A gripper's steel comb swings by 16 degrees about a level shaft, and two of these parts hang the comb's backbone from that shaft. The shaft is 25 mm across, the backbone is a 40 x 40 x 4 square tube, its corners rounded to 8, straight below it with its top 37.5 under the shaft's axis, the parts stand 150 to each side of the middle, the shaft's bearing housings begin at 171, and a flat frame lies 36.5 above the axis. A lever in the middle, welded to shaft and backbone, swings the comb and holds it against the grip, which pushes with 1.17 kN at 342 below the axis. Gripping and the load put about 0.6 kN level and 0.4 kN downward on each part, four times a minute, and 48 are needed a year.

Shaft and tube are both steel and never need to come apart, so the link between them is a plate welded to both. I cut it by laser from 12 mm S235, ready to weld.

Round the shaft it is a disc of 50, which leaves 12 of metal outside the hole and stays 11.5 below the frame. From there it tapers to a foot 32 wide on the tube's top. The tube's flat is only 24 wide, so the foot's outer 4 on each side stand over the rounded corners, with a gap that grows to 1.1. The fillet runs along both faces and round both ends, and closes it.

The level force bends the foot with 600 N x 37.5 mm, which is 22.5 Nm. The grip adds to that: 1.17 kN x 342 mm is 400 Nm, so it twists the tube by up to 200 Nm on each side of the lever. The plates make the shaft twist with the tube, and by its stiffness (38,000 mm⁴ against the tube's 190,000) the shaft takes a sixth of that, 33 Nm, through each plate. Together, 56 Nm over 12 x 32²/6 mm³ is 27 MPa, which is little for S235. The thickness is there for the welds and to keep the plate square on the shaft.

The hole is 25.4. That lets the shaft slide through both arms when they are already on the tube, and the weld closes the gap.

CAD program (build123d, mm):

```python
"""Fork arm. The shaft's axis is z, and y is up."""

from build123d import *

WELD_PLAY = 0.2  # on each side of a tube or shaft that is welded into a plate
PLATE = 20  # every heavy plate
FOREARM_Z = 2626
CRANK = 162
WRIST = dict(boss=172, bottom=FOREARM_Z + CRANK, seat=2822, below=144, above=157, rim_pcd=164, window=(128, 32, 2863),
             case=142, case_t=20, neck=121, output=104, height=32, case_bolts=(5, 132, 8, 22.5), output_bolts=(8, 66, 8, 22.5),
             ratio=80, stack=25, brake=16, cover=(138, 20, 92, 115, 22), tube=(2772, 2968))
FLANGE_T = 21
FRAME_TOP = WRIST["seat"] - WRIST["height"] - FLANGE_T
FRAME_Z = FRAME_TOP - PLATE
PILLOW_H = 36.5
FORK_SHAFT_D = 25
FORK_Z = FRAME_Z - PILLOW_H
COMB_TOP = 2675
FORK_ARM_T = 12
FORK_BOSS_R = 25

drop = FORK_Z - COMB_TOP
with BuildPart() as arm:
    with BuildSketch():
        Circle(FORK_BOSS_R)
        Polygon((-FORK_BOSS_R, 0), (-16, -drop), (16, -drop), (FORK_BOSS_R, 0), align=None)
        Circle(FORK_SHAFT_D / 2 + WELD_PLAY, mode=Mode.SUBTRACT)
    extrude(amount=FORK_ARM_T)

result = arm.part
```
